The stacked jet stages of a diffusion pump are clamped by one central rod and a spring, and are taken apart for washing.

Heights from the pump's base:

- Top: the jet cap has a flat underside at 260 mm, with an M4 thread 8.5 mm deep above it.
- Bottom: a cross bar inside the stack has its underside at 92 mm and a 6.6 mm hole.
- Spring: under the bar, 7.8 mm bore, 25 mm long when free. It must be 21 mm long when fitted, giving 35 N, however hard the fitter tightens. A 1 mm washer for M4 and a standard M4 nut hold it from below.
- Between the clamped faces lie 165 mm of aluminium, which warm by about 180 K.
- The rod runs up the middle of a vapour tube of 28 mm bore and should take less than 5% of its area.
- Surroundings: silicone oil vapour up to 250 °C, vacuum.

Make 400 a year.

The spring's length must not depend on the fitter, so the rod has a shoulder at each end. The jet cap is tightened against one, the nut and washer against the other. The shoulders are 260 − (92 − 21) = 189 mm apart, which fixes the spring at 21 mm.

The rod is turned from 304 stainless, which stands the hot oil. Its thread can gall in a plain stainless nut, above all once washing has stripped the oil, so the M4 nut must be silver-plated if the stack is to come apart with sound threads. Aluminium outgrows the rod by 6.5 × 10⁻⁶ × 165 × 180 = 0.2 mm. At 35 / 4 = 8.8 N/mm the spring takes that up for less than 2 N more.

A diameter of 6 mm gives each M4 end a shoulder 1 mm wide and slides through the bar's hole and the spring. It takes 28 of the vapour tube's 616 mm², or 4.6%.

Each end is 7 mm long. A relief, 2.9 mm across and 1.3 mm long, lets the cap and the washer seat flat on the shoulders. The spring puts 35 / 6.6 = 5 MPa on that neck, besides the tightening load.

CAD program (build123d, mm):

```python
"""Tie rod. Jet cap and nut are both tightened against its shoulders, which set the rod spring's length."""

from build123d import *

JET_T = 1.5
BELL_TOP = 96.5
SEAT_L = 3
JET1_Z = 243
JET1_PLENUM = 14
UPPER_TOP = JET1_Z + JET1_PLENUM + SEAT_L
BAR_T = 3
BAR_Z = BELL_TOP - JET_T - BAR_T
ROD_D = 6
ROD_THREAD = 4
ROD_END = 7
ROD_NECK = 2.9
ROD_RELIEF = 1.3
ROD_SPRING_FITTED = 21
ROD_SEAT_Z = BAR_Z - ROD_SPRING_FITTED


def turned(*corners):
    """A solid of revolution through corners (r, z) or (r, z, chamfer)."""
    with BuildPart() as part:
        with BuildSketch(Plane.XZ) as section:
            Polygon(*[c[:2] for c in corners], align=None)
            for r, z, size in (c for c in corners if len(c) == 3):
                chamfer(section.vertices().sort_by_distance((r, z))[0], size)
        revolve(axis=Axis.Z)
    return part.part


def end(z, way):
    return [(ROD_D / 2, z), (ROD_NECK / 2, z), (ROD_NECK / 2, z + way * ROD_RELIEF), (ROD_THREAD / 2, z + way * ROD_RELIEF),
            (ROD_THREAD / 2, z + way * ROD_END, 0.5), (0, z + way * ROD_END)]

result = turned(*end(ROD_SEAT_Z, -1)[::-1], *end(UPPER_TOP, 1))
```
